At the front of a spraying robot stands a sheet-metal tower with the computer and beacon, about 4 kg in all. Its top is held further back by another frame; two stays hold its lower end to the tray. Design the stay, for 200 a year.

- The tray's front wall is upright and has M5 threads, one above the other, 25 and 110 mm above its lower edge.
- The tower's flat back wall is parallel to it, 25 mm further forward. It begins 130 mm above the same edge and goes up to 378 mm. The stay becomes part of the tower before the tower is fitted.
- The tower must come off again from the front, with ordinary keys.
- Loads are the tower's weight and the jolts of door sills.
- It stands in rain and mist.

The gap between the walls is 25 mm, so a 25 mm square tube fills it and touches both with flat faces, without brackets or packing. It is 6063-T6 box with a 1.5 mm wall, 242 mm long. The lower part lies against the tray; the upper 120 mm overlaps the tower's back, which gives long edges for welding.

Two 5.5 mm holes in the rear wall match the tray's threads. If the screws ran through the whole tube they would crush it, so they clamp the rear wall alone. Opposite each hole the front wall has a 12 mm one, which lets a 9.5 mm screw head and its key pass. The tower then comes off from the front.

At about 40 N for the whole tower, stress decides nothing here. Both ends are sawn square.

The model, in CadQuery:

```python
"""Tower stay, upright as fitted.

z is the height above the floor; the lower edge of the tray's front wall is at z = 310.
x and y are 0 in the tube's middle, and +x points back to the tray.
"""

import cadquery as cq

BOX_WALL = 1.5
TRAY_FRONT = -355
TOWER_BACK = -380
STAY_W = TRAY_FRONT - TOWER_BACK
STAY_Z = 318
STAY_TOP = 560
STAY_SCREW_Z = (335, 420)
CLEAR = {3: 3.4, 4: 4.5, 5: 5.5, 6: 6.6, 8: 9.0}

KEY_HOLE_D = 12

stay = (
    cq.Workplane("XY", origin=(0, 0, STAY_Z))
    .rect(STAY_W, STAY_W)
    .rect(STAY_W - 2 * BOX_WALL, STAY_W - 2 * BOX_WALL)
    .extrude(STAY_TOP - STAY_Z)
)
stay = (
    stay.copyWorkplane(cq.Workplane("YZ", origin=(STAY_W / 2, 0, 0)))
    .pushPoints([(0, z) for z in STAY_SCREW_Z])
    .circle(CLEAR[5] / 2)
    .cutBlind(-BOX_WALL)
)
stay = (
    stay.copyWorkplane(cq.Workplane("YZ", origin=(-STAY_W / 2, 0, 0)))
    .pushPoints([(0, z) for z in STAY_SCREW_Z])
    .circle(KEY_HOLE_D / 2)
    .cutBlind(BOX_WALL)
)

result = stay
```
